A drone carries two lift motors on a tube under each wing. This is the upper half of the fairing round that tube. x runs aft from midway between the motors, z up from the tube's axis.

- Tube: 30 mm, and it carries all the motor loads.
- Lower half: bonded on at z 0, with a strip of 12 × 0.5 mm bonded inside along each seam, half to each shell.
- Four formers, at x −450, −280, 335 and 450, are 46.7 mm wide and reach z 21.3.
- Motors: 92 mm across, at x ±586, leaning 4° to one side. They stand up through the shell and spin.
- Wing: passes over from x −105 to 234, its underside at about z 28.
- Round mounts go up to the wing at x −18 (30 mm) and x 170 (22 mm), and a 34 × 13 mm plug at x 62.
- The fairing only meets air and hands. Same part left and right, 160 a year.

With the tube carrying the motors, the fairing can be as thin as handling allows: ASA sheet formed to 0.5 mm. Split at the tube's axis, where the boom is widest, it lifts off its tool without undercuts.

The shell is 1,316 mm long and mostly 48 mm wide, which suits the formers. At each end it swells to a flat pod 108 mm wide round the motor. The well there is 97 mm, so a spinning motor has 2.5 mm of room, of which the lean takes about 0.85 at the sides, where the well's edge is down at z 12.2 (12.2 × tan 4°). That leaves a rim of 5.5 mm beside the well.

In the middle it rises into a low pylon, cut to the wing's own section with a 0.9 mm gap. The two therefore never touch, and the mounts alone carry the joint. Openings of 33 and 25 mm clear the mounts, and one of 36 × 15 mm clears the plug.

The outline is symmetric, so one tool serves both booms.

The part in build123d (millimetres):

```python
"""Upper boom shell."""

import math
from bisect import bisect
from collections import namedtuple
from functools import cache
from build123d import *

UPPER = 1
GLUE = 0.15  # bond line
SEAM = GLUE / 2  # off each formed half, for the bond line between the two
Plug = namedtuple("Plug", "wide high socket plug nose")  # section, length of each half, and of the plug's nose
POWER_PLUG = Plug(34, 13, 24, 12, 15)
Panel = namedtuple("Panel", "root tip front back thick camber hinge flap hinges servo")
WING_X, WING_Z, INCIDENCE = 665, 337, 1  # the wing's datum, from the drone's nose and from the floor, and its nose-up angle
WING = Panel(155, 1604, (-151, -51), (221, 215), 0.12, 0.025, 0.81, 915, (960, 1160, 1360, 1560), 1200)
EDGE = 0.55
WING_PLUG_X = 47
BOOM_X, BOOM_Y, BOOM_Z, BOOM_HALF = 650, 597, 297, 658
POD = [(0, 5, -3, 3, 2), (5, 19, -10, 9, 2.3), (20, 36, -17, 15, 2.8), (45, 50, -21, 17, 3.2), (72, 54, -23, 18, 3.2), (100, 48, -23, 19, 3),
       (130, 34, -23, 21, 2.6), (165, 25, -22, 22, 2.3), (200, 24, -22, 22, 2.3)]  # from the tip: half width, bottom, top, fullness
PYLON = [(-185, 22), (-145, 26), (-110, 36), (-70, 38), (180, 38), (230, 34), (275, 25), (320, 22)]  # x, top
BOOM_WALL, PYLON_GAP = 0.5, 0.9
ROTOR_X = 586
MOTOR_WELL = 97
BOOM_STUDS, LEG_COLLARS = (-18, 170), (-154, -124)
COLLAR_T = 12
COLLAR_SEAT = 30
LEG_TONGUE = [(6, 0), (6, 30), (2.5, 86)]  # half width and depth
BUSH_FLANGES = dict(zip(BOOM_STUDS, (COLLAR_SEAT, 22)))
BOOM_PLUG_X = WING_X + WING_PLUG_X - BOOM_X
ESC_WINDOW = (78, 44)
Z = Vector(0, 0, 1)
CUT = Mode.SUBTRACT
ALONG_X = Plane.YZ.location
UPRIGHT = Plane.XZ.location  # a flat piece stood up along x
WING_AT = Pos(WING_X, 0, WING_Z) * Rot(0, INCIDENCE, 0)
BOOM_AT = Pos(BOOM_X, BOOM_Y, BOOM_Z)
BOOM_IN_WING = WING_AT.inverse() * BOOM_AT


def block(x, y, z, place=Location()):
    return Solid.make_box(x[1] - x[0], y[1] - y[0], z[1] - z[0], Plane((x[0], y[0], z[0]))).moved(place)


def prism(outline, start, end, place=Location()):
    return Solid.extrude(outline.moved(Pos(0, 0, start)), Z * (end - start)).moved(place)


def spline(points, closed=False):
    return Edge.make_spline([Vector(*p) for p in points], periodic=closed, parameters=list(range(len(points) + closed)))


def blend(rows, at):
    """The values between rows (key, value, ...), on smooth curves that never overshoot."""
    k = min(max(bisect([row[0] for row in rows], at) - 1, 0), len(rows) - 2)
    step = lambda i: rows[i + 1][0] - rows[i][0]
    rate = lambda i, j: (rows[i + 1][j] - rows[i][j]) / step(i)

    def slope(i, j):
        if i in (0, len(rows) - 1):
            return rate(min(i, len(rows) - 2), j)
        a, b, p, q = rate(i - 1, j), rate(i, j), step(i - 1), step(i)
        return 3 * (p + q) / ((2 * q + p) / a + (q + 2 * p) / b) if a * b > 0 else 0

    h = step(k)
    t = (at - rows[k][0]) / h
    return [(1 + 2 * t) * (1 - t) ** 2 * rows[k][j] + t * (1 - t) ** 2 * h * slope(k, j) + t * t * (3 - 2 * t) * rows[k + 1][j] + t * t * (t - 1) * h * slope(k + 1, j)
            for j in range(1, len(rows[0]))]


def shrunk(row_at, x, inset):
    """The row (half width, bottom, top, fullness) of a surface that lies inset inside a body."""
    if not inset:
        return row_at(x)
    near = [(row_at(x + inset * math.sin(a)), inset * math.cos(a)) for a in map(math.radians, range(-84, 85, 6))]
    least = min if inset > 0 else max
    return least(r[0] - d for r, d in near), -least(-r[1] - d for r, d in near), least(r[2] - d for r, d in near), row_at(x)[3]


def oval(half, bottom, top, fullness, middle=None, start=180):
    middle = (bottom + top) / 2 if middle is None else middle
    points = []
    for k in range(24):
        c, s = math.cos(math.radians(start + 15 * k)), math.sin(math.radians(start + 15 * k))
        reach = (abs(c) ** fullness + abs(s) ** fullness) ** (-1 / fullness)
        points.append((half * c * reach, middle + (top - middle if s > 0 else middle - bottom) * s * reach))
    return Wire([spline(points, closed=True)])


def foil_point(front, back, thick, camber, v, inset=0, edge=EDGE):
    """A point (x, z) of a NACA four-digit section. v runs from -1 at the trailing edge below, round the nose, to 1 above; its square is the share of the chord."""
    def outer(v):
        u, chord = v * v, back - front
        mean = camber * ((0.8 * u - u * u) / 0.16 if u < 0.4 else (0.2 + 0.8 * u - u * u) / 0.36)
        half = 5 * thick * (0.2969 * abs(v) - 0.126 * u - 0.3516 * u ** 2 + 0.2843 * u ** 3 - 0.1036 * u ** 4) + edge * u / chord
        return complex(front + u * chord, (mean + math.copysign(half, v)) * chord)

    along = outer(v + 1e-4) - outer(v - 1e-4)
    point = outer(v) - 1j * inset * along / abs(along)
    return point.real, point.imag


def aerofoil(front, back, thick, camber=0, inset=0, end=1, edge=EDGE):
    """A section with a blunt trailing edge, cut off at the share end of its chord."""
    points = [foil_point(front, back, thick, camber, math.sqrt(end) * k / 16, inset, edge) for k in range(-16, 17)]
    points[0], points[-1] = [(points[-1][0], p[1]) for p in (points[0], points[-1])]
    return Wire([spline(points), Edge.make_line(points[-1], points[0])])


def at_span(y, z=0, cant=0):
    return Pos(0, y, z) * Rot(cant, 0, 0) * UPRIGHT


def foil(panel, y):
    """Leading edge, trailing edge, thickness and camber at a station."""
    share = (y - panel.root) / (panel.tip - panel.root)
    return *(a + (b - a) * share for a, b in (panel.front, panel.back)), panel.thick, panel.camber


BOOM_ROWS = ([(d - BOOM_HALF, *rest) for d, *rest in POD] + [(x, *POD[-1][1:3], top, POD[-1][4]) for x, top in PYLON]
             + [(BOOM_HALF - d, *rest) for d, *rest in POD[::-1]])


@cache
def boom_row(x, inset=0):
    return shrunk(lambda at: blend(BOOM_ROWS, at), x, inset)


@cache
def boom_body(inset, face):
    from_tip = [inset + 0.4 * k for k in range(-2, 7)] + [4.5, 6, 8, 10.5, 14, 20, 27, 35, 45, 58, 72, 86, 100, 115, 130, 147, 165, 182, 200, 225, 260, 300, 338, 383, 428, 455, 478, 495, 513, 530, 548, 568, 588, 612, 642]
    along = [d - BOOM_HALF for d in from_tip] + [BOOM_HALF - d for d in from_tip[::-1]]
    body = Solid.make_loft([oval(*boom_row(x, inset), middle=0, start=-90 * face).moved(Pos(x, 0, 0) * ALONG_X) for x in along])
    return (body & block((inset - BOOM_HALF, BOOM_HALF - inset), (-70, 70), (-50, 50))).solid()


def wing_over_boom(gap):
    """The wing's section above the pylon, the same for both booms."""
    return prism(Face(aerofoil(*foil(WING, BOOM_Y - POD[-1][1]), -gap)), -60, 60, BOOM_IN_WING.inverse() * at_span(BOOM_Y))


@cache
def boom_form(inset, face, parting=0):
    """Half of the boom's outside, or with the wall as inset, of its tool."""
    with BuildPart() as half:
        add(boom_body(inset, face))
        split(bisect_by=Plane.XY.offset(face * parting), keep=Keep.TOP if face == UPPER else Keep.BOTTOM)
        if face == UPPER:
            add(wing_over_boom(PYLON_GAP + inset), mode=CUT)
    return half.part


def boom_holes(face):
    """Openings that the router cuts in a boom shell: (x, wide, high, corner radius)."""
    if face == UPPER:
        return ([(end * ROTOR_X, MOTOR_WELL, MOTOR_WELL, MOTOR_WELL / 2) for end in (-1, 1)] + [(x, d + 3, d + 3, (d + 3) / 2) for x, d in BUSH_FLANGES.items()]
                + [(BOOM_PLUG_X, POWER_PLUG.wide + 2, POWER_PLUG.high + 2, 2)])
    return [(end * ROTOR_X, *ESC_WINDOW, 6) for end in (-1, 1)] + [(x, COLLAR_T + 2, 2 * LEG_TONGUE[0][0] + 2, 2) for x in LEG_COLLARS]


face = UPPER

with BuildPart() as shell:
    add(boom_form(0, face, SEAM))
    add(boom_form(BOOM_WALL, face, -1), mode=CUT)
    with BuildSketch():
        for x, wide, high, radius in boom_holes(face):
            with Locations((x, 0)):
                Circle(radius) if wide == 2 * radius else RectangleRounded(wide, high, radius)
    extrude(amount=50, both=True, mode=CUT)

result = shell.part
```
